A field instrument has a pressure-sensitive film touchscreen with small on-screen buttons. The user needs a pointer for it that is stored on the underside of the case and pulled out by hand.

- Storage: four jaws, open downward, each 5 mm wide, centred 8 and 30 mm to either side of the middle. The outer two hold the pointer's front and the inner two its back, round a diameter of 4.4 mm. Their lips reach 0.5 mm over it and hardly give, so the pointer itself must bend to pass them.
- The case wall runs 3 mm from the jaws' axis.
- Clear length between the case's feet: 180 mm.
- It must not slide out endways when the instrument is carried.
- The point must not cut the film.
- 0 to 50 °C, dropped often; 4,000 a year.

Nothing here needs metal, and a hard point would mark the film. ABS is tough enough to be dropped, and the stylus comes out of an injection mould in one piece, parted along its axis. To pass the jaws' lips it bends 1 mm between the inner and the outer ones. That strains its waist by about 0.7%, from which ABS springs back.

It is 100 mm long, enough to hold like a short pencil and well within the 180 mm. The body is 5.2 mm thick, which leaves 0.4 mm to the case wall.

The middle is waisted to 4.4 mm over 65.4 mm, to suit the jaws. The outer jaws end 32.5 mm from the middle and the waist at 32.7, so its 0.4 mm shoulders stop the stylus from sliding out with only 0.2 mm of play at each end.

The last 9 mm taper to a blunt, rounded point about 1.4 mm across. The other end is rounded by 1.5 mm.

The part in FreeCAD (millimetres):

```python
"""Stylus. Its waist lies in the jaws."""

import math

import FreeCAD as App
import Part
from FreeCAD import Vector

STYLUS_D = 4.4
STYLUS_L = 100
JAWS = {1: 30, -1: 8}
JAW_W = 5

r, end, waist = STYLUS_D / 2 + 0.4, STYLUS_L / 2, JAWS[1] + JAW_W / 2 + 0.2

# Rounded tip, tangent to the end face and to the taper
tip_r = 0.6
turn = math.pi / 2 - math.atan2(r - 0.7, 9)
tip_c = Vector(end - tip_r, 0.7 - tip_r * math.tan(turn / 2), 0)
tip = [
    tip_c + Vector(math.cos(a), math.sin(a), 0) * tip_r
    for a in (0, turn / 2, turn)
]

# Rounded tail
tail_r = 1.5
tail_c = Vector(-end + tail_r, r - tail_r, 0)
tail = [
    tail_c + Vector(math.cos(a), math.sin(a), 0) * tail_r
    for a in (math.pi / 2, 3 * math.pi / 4, math.pi)
]

axis = Part.makePolygon([tail[2], Vector(-end, 0, 0), Vector(end, 0, 0), tip[0]])
outline = Part.makePolygon(
    [
        tip[2],
        Vector(end - 9, r, 0),
        Vector(waist, r, 0),
        Vector(waist, STYLUS_D / 2, 0),
        Vector(-waist, STYLUS_D / 2, 0),
        Vector(-waist, r, 0),
        tail[0],
    ]
)
half = Part.Face(
    Part.Wire(
        axis.Edges
        + [Part.Arc(*tip).toShape()]
        + outline.Edges
        + [Part.Arc(*tail).toShape()]
    )
)

stylus = half.revolve(Vector(0, 0, 0), Vector(1, 0, 0), 360)

result = stylus
Part.show(result)
```
